Your part is the fixed stop at the end of a robot's swivel range. It stands in a 30 H7 hole through a 20 mm thick steel bar; the bar's top face is the datum.

A bought polyurethane sleeve, 40 mm outside, 33 mm long and with a bore just under 20 mm, is stretched over it and takes the blow. The turret's dog meets the sleeve from the side, between 19 and 36 mm above the datum. Nothing may stand more than 40 mm above the datum or below the bar.

A slow overrun must do no damage. At full speed the blow is 260 J. The pin may then be written off, but the castings on both sides must survive. Water drips here. We build 1,000 robots a year, with one stop in each.

At full speed something has to yield, and it should be this pin. I therefore turn it from C45 bar and leave it soft.

The upper part is 20 mm in diameter. It turns fully plastic at about d³/6 × 500 MPa = 670 N m. Bending through 20° then absorbs 670 × 0.35 = 230 J, and the sleeve takes the rest. A hardened pin would pass a higher force to the castings.

The 20 mm part bends most where it meets the collar. From a sharp corner there, the blow could crack it off before it has taken its 230 J, so the corner has a 2 mm radius. I ask the sleeve's designer for a 2 mm chamfer at the lower end of its bore, to clear the radius.

The shank is 30.04 mm for a press fit in the 30 mm hole. It is 19 mm long, so it stays 1 mm inside the bar. A collar of 34 × 3 mm stops it at the right depth and gives the sleeve a seat. The pin ends 35 mm above the bar, just inside the sleeve's top at 36 mm. A groove 4 mm wide and 0.5 mm deep lets the stretched sleeve sink in, so it can't creep off.

CAD program (build123d, mm):

```python
"""Swivel pin."""

from build123d import *

LEAD = 0.5  # lead-in chamfer of seats and spigots
STOP, STOP_CORE, STOP_COLLAR, STOP_FOOT, STOP_H = 40, 20, 34, 3, 36
STOP_SHANK, STOP_DEPTH = 30, 40
BAR_T = 20
PRESS = 0.04


def spin(profile, on=Plane.XY, mode=Mode.ADD):
    """Revolves corners (radius, height) or (radius, height, fillet) about a plane's normal."""
    with BuildSketch(Plane(on.origin, on.x_dir, -on.y_dir)) as half:
        Polygon(*[p[:2] for p in profile], align=None)
        for r, h, radius in (p for p in profile if len(p) == 3):
            fillet(half.vertices().sort_by_distance((r, h))[0], radius)
    revolve(half.sketch, Axis(on.origin, on.z_dir), mode=mode)


def steps(*lands, lead=LEAD):
    """The outside of a turned piece from lands (diameter, from, to), with a lead-in on each outer corner."""
    corners = []
    for k, (d, low, high) in enumerate(lands):
        under, over = (lands[j][0] if 0 <= j < len(lands) else 0 for j in (k - 1, k + 1))
        corners += [(d / 2 - lead, low), (d / 2, low + lead)] if d - under > 2 * lead else [(d / 2, low)]
        corners += [(d / 2, high - lead), (d / 2 - lead, high)] if d - over > 2 * lead else [(d / 2, high)]
    return corners


def turned(outside, bore=0):
    """Revolves an outside round a plain bore."""
    spin([(bore / 2, outside[0][1]), *outside, (bore / 2, outside[-1][1])])


def tube(outside, inside, low, high, mode=Mode.ADD):
    spin([(inside / 2, low), (outside / 2, low), (outside / 2, high), (inside / 2, high)], mode=mode)


STOP_OUTSIDE, SWIVEL_PIN = (steps((STOP_SHANK + PRESS, -depth, 0), (STOP_COLLAR, 0, STOP_FOOT), (STOP_CORE, STOP_FOOT, STOP_H - 1)) for depth in (STOP_DEPTH, BAR_T - 1))
STOP_RING = (STOP_CORE - 1, 26, 30)  # the stretched sleeve sinks into it
STOP_ROOT = 2  # radius of the corner above the collar, where the pin bends; the sleeve's bore needs a 2 mm chamfer to clear it
outside = [(*corner, STOP_ROOT) if corner == (STOP_CORE / 2, STOP_FOOT) else corner for corner in SWIVEL_PIN]

with BuildPart() as part:
    turned(outside)
    tube(STOP, *STOP_RING, Mode.SUBTRACT)

result = part.part
```
